- One outlet of a seven-outlet rack strip, 230 V 16 A: it guides the plug, covers its pins and houses three sprung contacts. 140,000 a year.
- Plug: SN 441011 Type 23, pins 4 × 5 × 19 mm, line and neutral 19 mm apart, earth 5 mm off their line.
- Datum: centre of the front face. Pitch 43 mm.
- Housing: 40.8 mm inside. Rails 1.4 mm wide, 10.5 to 12 mm down. Lips from 15.9 to 17.1 mm off centre begin 12.25 mm down, on a shelf 14.25 mm down.
- Contacts: leaf pairs 7.8 × 5 mm, drawn in to 6 mm across the tips, on arms 4.2 × 0.8 mm. Undersides 40.4 mm down for line and neutral, 34.9 mm for earth. Tips must spread 0.7 mm each. With neutral at −x and earth at −y, the line arm leaves toward +y and the other two toward −y; the line and neutral contacts stand 0.6 mm off their pins, toward their arms.
- A tray under the live arms has two hooks, 4 mm wide, stems from 16.45 mm either side of centre. Barbs point inward, undersides 28.4 mm down.
- Loads: 54 N out, 100 N in or sideways.
- No 12 mm finger may reach live metal.

The face holds live contacts and takes the plug's knocks, so it is moulded in flame-retardant polycarbonate.

The well is a hexagon 39 × 21.5 mm and 12.5 mm deep. With 1.6 mm walls it measures 42.2 mm and just fits a 42.8 mm module, which leaves 0.2 mm at each seam. Its floor is 2 mm thick, with pin holes of 4.5 × 5.5 mm.

Under the floor a chamber surrounds each contact. It leaves the leaf tips about 1.1 mm to spread, against the 0.7 mm they need, so a skewed pin cannot over-bend them. The live chambers stand on the tray, not on the bars. A notch straddles each arm and holds it down when a plug is pulled.

Skirts 2.8 mm thick carry the rail grooves, with 0.3 mm of lift. Ribs beside the chambers are notched for the hooks; slides in the mould form these notches and the grooves. A notched tongue closes the seam under the next module.

CAD program (FreeCAD, mm):

```python
"""Socket face."""

import math

import FreeCAD as App
import Part
from FreeCAD import Vector

SIDE, FEET = 44, 2.5
TOP = FEET + SIDE
PITCH = 43
FINE_DRAFT = 0.5
PROFILE_WALL = 1.6
INSIDE = SIDE / 2 - PROFILE_WALL
FLOOR = FEET + PROFILE_WALL
RAIL_DOWN, RAIL_H, RAIL_W = 10.5, 1.5, 1.4  # rails that hold the modules
PLATE, SEAM, PLAY, END_PLAY = 2, 0.3, 0.25, 0.2
MODULE_L, MODULE_W = PITCH - END_PLAY, 2 * (INSIDE - PLAY)
SKIRT, SKIRT_H, ROOT_R, LIFT = 2.8, 14, 0.5, 0.3
LAP_L, LAP_W, LAP_T, LAP_PLAY = 2.2, 33.4, 1.1, 0.1  # a tongue closes the seam under the next module
POLE_X, EARTH_Y, HOLE_L, HOLE_W, HOLE_R = 9.5, -5, 4.5, 5.5, 0.5
WELL_L, WELL_W, WELL_R, WELL_DEEP, WELL_RIM = 41.5, 21.5, 3, 12.5, 0.5
WELL_WALL = 1.6
CHAMBER_L, CHAMBER_W, CHAMBER_WALL = 8, 6.4, 1.7  # one round each contact; its walls stop over-bending
POLES = [(-POLE_X, 0), (POLE_X, 0)]  # neutral, line
STRIP = 0.8
ARM_W = 4.2
TRAY = 1.5
BAR_PLAY = 0.2
RUNNER_H = 0.5
LIVE_Z = FLOOR + RUNNER_H + TRAY  # the live throats lie 13 below the well's floor, past a pin's 11 mm sleeve
STEP = 5.5  # the earth bar lies a step higher, so it makes first and stays clear of the loose neutral bar under it
EARTH_Z = LIVE_Z + STEP
HOOK_H = 12
HOOK_W = 4
HOOK_HEAD = 2.1
HOOK_BARB = 1.2
HOOK_PLAY = 0.25
CHAMBER_END, CATCH = POLE_X + CHAMBER_L / 2 + CHAMBER_WALL, 1
HOOK_X = CHAMBER_END + CATCH + HOOK_PLAY


def block(x, y, z, length, width, height):
    """A box centred on x and y that stands on z."""
    return Part.makeBox(length, width, height, Vector(x - length / 2, y - width / 2, z))


def rectangle(x, y, z, length, width):
    """A level rectangular wire centred on x and y."""
    return Part.makePlane(length, width, Vector(x - length / 2, y - width / 2, z)).OuterWire


def edges_in(shape, box):
    """The edges whose centres lie in the box."""
    return [e for e in shape.Edges if box.isInside(e.CenterOfMass)]


def module_blank(length):
    """A module's outside, face at z = 0, with the grooves that ride on the profile's rails."""
    blank = block(0, 0, -SKIRT_H, length, MODULE_W, SKIRT_H)
    groove_h = RAIL_H + LIFT
    grooves = [
        block(0, y, -RAIL_DOWN - groove_h, length, 2 * RAIL_W, groove_h)
        for y in (-MODULE_W / 2, MODULE_W / 2)
    ]
    return blank.cut(grooves).removeSplitter()


def well_outline(grow=0):
    """The well's outline at z = 0: a hexagon with round corners."""
    tip, side = WELL_L / 2 - WELL_R * math.sqrt(2), WELL_W / 2 - WELL_R
    flat = tip - side
    points = [(tip, 0), (flat, side), (-flat, side), (-tip, 0), (-flat, -side), (flat, -side), (tip, 0)]
    core = Part.makePolygon([Vector(x, y, 0) for x, y in points])
    return core.makeOffset2D(WELL_R + grow).Wires[0]


def well_body(grow, depth):
    """The well's outline, drawn down from z = 0 with a draft."""
    bottom = well_outline(grow - depth * math.tan(math.radians(FINE_DRAFT)))
    return Part.makeLoft([well_outline(grow), bottom.translated(Vector(0, 0, -depth))], True)


def module(plate):
    """The chamfers at its ends are the seams, and lead it onto the rails; its tongue is notched for a well's tip."""
    low = MODULE_W / 2 - SKIRT
    high = low - (SKIRT_H - plate) * math.tan(math.radians(FINE_DRAFT))
    section = Part.makePolygon([
        Vector(-PITCH, -low, -SKIRT_H),
        Vector(-PITCH, low, -SKIRT_H),
        Vector(-PITCH, high, -plate),
        Vector(-PITCH, -high, -plate),
        Vector(-PITCH, -low, -SKIRT_H),
    ])
    hollow = Part.Face(section).extrude(Vector(2 * PITCH, 0, 0))
    roots = App.BoundBox(-1, -MODULE_W / 2, -plate - 0.1, 1, MODULE_W / 2, -plate + 0.1)
    cover = module_blank(MODULE_L)
    ends = [e for e in cover.Edges if abs(e.CenterOfMass.x) > MODULE_L / 2 - 0.01]
    cover = cover.makeChamfer(SEAM, ends).cut(hollow)
    cover = cover.makeFillet(ROOT_R, edges_in(cover, roots))

    lap_z = -PLATE - LAP_PLAY - LAP_T
    lap_root = Part.makeBox(LAP_T, LAP_W, LAP_PLAY + LAP_T, Vector(MODULE_L / 2 - LAP_T, -LAP_W / 2, lap_z))
    next_well = (
        Part.Face(well_outline(WELL_WALL + PLAY))
        .extrude(Vector(0, 0, LAP_T))
        .translated(Vector(PITCH, 0, lap_z))
    )
    tongue = Part.makeBox(LAP_L, LAP_W, LAP_T, Vector(MODULE_L / 2, -LAP_W / 2, lap_z)).cut(next_well)
    return cover.fuse(lap_root).fuse(tongue).removeSplitter()


def catch_notches(width):
    """The notches that the tray's hooks snap into; they run right across, outside the chambers."""
    z = LIVE_Z + HOOK_H - HOOK_PLAY - TOP
    return [
        block(x, 0, z, 2 * (HOOK_BARB + HOOK_PLAY), width, HOOK_HEAD + 2 * HOOK_PLAY)
        for x in (-HOOK_X, HOOK_X)
    ]


under = -WELL_DEEP - PLATE


def drafted_block(x, y, length, width, end, draft):
    """A block from the well's underside down to z = end; it narrows downwards if the draft is positive."""
    depth = under - end
    shrink = 2 * depth * math.tan(math.radians(draft))
    top = rectangle(x, y, under, length, width)
    bottom = rectangle(x, y, end, length - shrink, width - shrink)
    return Part.makeLoft([top, bottom], True)


socket = module(PLATE).fuse(well_body(WELL_WALL, -under)).removeSplitter()
socket = socket.cut(well_body(0, WELL_DEEP)).removeSplitter()
foot, rim = (
    App.BoundBox(-WELL_L / 2, -WELL_W / 2 - 0.1, z - 0.01, WELL_L / 2, WELL_W / 2 + 0.1, z + 0.01)
    for z in (-WELL_DEEP, 0)
)
socket = socket.makeFillet(WELL_RIM, edges_in(socket, foot) + edges_in(socket, rim))

# The live chambers stand on the tray, not on the bars; a notch straddles each arm and keeps it from lifting
chambers = ((POLES[0], LIVE_Z, -1), (POLES[1], LIVE_Z, 1), ((0, EARTH_Y), EARTH_Z, -1))
for (x, y), level, side in chambers:
    socket = socket.fuse(
        drafted_block(
            x, y, CHAMBER_L + 2 * CHAMBER_WALL, CHAMBER_W + 2 * CHAMBER_WALL, level - TOP, FINE_DRAFT
        )
    ).removeSplitter()
for (x, y), level, side in chambers:
    arm_notch = block(
        x, y + side * CHAMBER_W / 2, level - TOP,
        ARM_W + 2 * BAR_PLAY, 2 * CHAMBER_WALL, STRIP + BAR_PLAY / 2,
    )
    socket = socket.cut(drafted_block(x, y, CHAMBER_L, CHAMBER_W, LIVE_Z - TOP, -FINE_DRAFT)).cut(arm_notch)

for x in (-CHAMBER_END, CHAMBER_END):  # ribs for the hooks
    socket = socket.fuse(drafted_block(x, 0, 2 * CATCH, HOOK_W, LIVE_Z - TOP, FINE_DRAFT))
socket = socket.cut(catch_notches(MODULE_W))

holes = []
for x, y in [*POLES, (0, EARTH_Y)]:
    hole = block(x, y, under, HOLE_L, HOLE_W, PLATE)
    upright = [e for e in hole.Edges if abs(e.CenterOfMass.z - under - PLATE / 2) < 0.01]
    holes.append(hole.makeFillet(HOLE_R, upright))
result = socket.cut(holes).removeSplitter()
Part.show(result)
```
